This part closes the gearbox of a floor robot's brush roller, in hair and dust, and holds its gears in place; 300,000 are made a year. Take the motor shaft's axis at the plane of the case's rim as datum, x along the row of shafts and z outward: the rim follows arcs of radius 14.2, 18.7 and 14.1 mm about x 0, 21 and 37.8, and takes 2.2 mm screws at (−10.5, 0), (17, 21.3) and (25, −21.3). At x 21 a loose 2.5 mm pin stands 3.2 mm out of the case and pushes sideways with up to 7 N; the idler on it has a wheel of radius 16.2 mm, which turns between z −4.3 and −0.3; at x 37.8 the output gear, whose flat hub has a radius of 4.2 mm, ends at z −5.2 and must not creep outward; and 6 mm is free outside.

The cover has three jobs: shut out hair, hold the free end of the idler's pin, and stop the output gear from walking out.

A plate 1.6 mm thick follows the rim, flush with it, with ears for the two outer screws. At x 21 a blind cap takes the pin 3.2 mm deep and leaves 0.3 mm beyond its end, so a long pin can't hold the cover off its rim. The side load is 7 / (2.5 × 3.2), about 0.9 MPa. The cap ends 4.4 mm outside the rim, within the 6 mm.

A stud reaches in to 0.3 mm from the output gear's hub. On the axis it would run 1 mm into the idler's wheel, so it stands 2 mm off the axis, away from the idler. There it clears the wheel by 1 mm, and its whole tip still faces the hub.

Glass-filled nylon keeps the pin's seat true under load. All features point along one axis, so a two-plate injection mould makes the part.

The part in CadQuery (millimetres):

```python
"""Roller case cover. The case's rim, the brief's datum, lies at z = 11.4 (DRIVE_DEPTH) here."""

import math
import cadquery as cq

THIN = 1.6
DRAFT = 1.0
CLEAR = {2.2: 2.5, 2.9: 3.2}
SNUG = 0.04
ROLLER_PIN = (2.5, 13.8, 0.8)
PIN_ROOM = 0.3
ROLLER_STAGES = [(0.7, 15, 45), (0.7, 16, 32)]
DRIVE_DEPTH = 11.4
DRIVE_EARS, DRIVE_SCREW = [(17, 21.3), (25, -21.3)], (-10.5, 0)


def polar(r, angle, x=0.0, y=0.0):
    return x + r * math.cos(math.radians(angle)), y + r * math.sin(math.radians(angle))


def centres(stages):
    """Distance of each shaft of a straight gear train from its motor."""
    return [sum(m * (a + b) / 2 for m, a, b in stages[:k]) for k in range(len(stages) + 1)]


ROLLER_SHAFTS = centres(ROLLER_STAGES)


def wrap(radii, shafts, grow=0.0):
    """The outline of a band round three circles along x, the middle one bulging on both sides."""
    r0, r1, r2 = [r + grow for r in radii]
    x0, x1, x2 = shafts
    a = math.degrees(math.acos((r0 - r1) / (x1 - x0)))
    b = math.degrees(math.acos((r1 - r2) / (x2 - x1)))
    return (
        cq.Workplane("XY", origin=(0, 0, DRIVE_DEPTH))
        .moveTo(*polar(r0, -a, x0))
        .lineTo(*polar(r1, -a, x1))
        .threePointArc((x1, -r1), polar(r1, -b, x1))
        .lineTo(*polar(r2, -b, x2))
        .threePointArc((x2 + r2, 0), polar(r2, b, x2))
        .lineTo(*polar(r1, b, x1))
        .threePointArc((x1, r1), polar(r1, a, x1))
        .lineTo(*polar(r0, a, x0))
        .threePointArc((x0 - r0, 0), polar(r0, -a, x0))
        .close()
    )


def discs(r, places, z0, z1):
    return cq.Workplane("XY", origin=(0, 0, z0)).pushPoints(places).circle(r).extrude(z1 - z0)


DRIVE_CIRCLES = [14.3, 18.8, 14.2]

# plate with its screw ears
cover = wrap(DRIVE_CIRCLES, ROLLER_SHAFTS, grow=-0.1).extrude(THIN)
ears = (
    cq.Workplane("XY", origin=(0, 0, DRIVE_DEPTH))
    .pushPoints([(x, y * 0.9) for x, y in DRIVE_EARS])
    .slot2D(abs(DRIVE_EARS[0][1]) * 0.2 + 2 * 2.7, 2 * 2.7, 90)
    .extrude(THIN)
)
cover = cover.union(ears)

# drafted peg under the plate
peg_length = DRIVE_DEPTH - 6.5
peg = cq.Solid.makeCone(
    1.6,
    1.6 - peg_length * math.tan(math.radians(DRAFT)),
    peg_length,
    pnt=cq.Vector(ROLLER_SHAFTS[2] + 2, 0, DRIVE_DEPTH),
    dir=cq.Vector(0, 0, -1),
)
cover = cover.union(cq.Workplane(obj=peg))

# The cover's blind seat for the gears' pin, with room over the longest.
d, length, foot = ROLLER_PIN
places, end = [(ROLLER_SHAFTS[1], 0)], foot + length + PIN_ROOM
cover = cover.union(discs(d / 2 + 1.3, places, DRIVE_DEPTH + THIN, end + 0.9))
cover = cover.cut(discs((d + SNUG) / 2, places, DRIVE_DEPTH, end))

# screw clearance
cover = cover.cut(discs(CLEAR[2.2] / 2, DRIVE_EARS + [DRIVE_SCREW], DRIVE_DEPTH, DRIVE_DEPTH + THIN))

result = cover
```
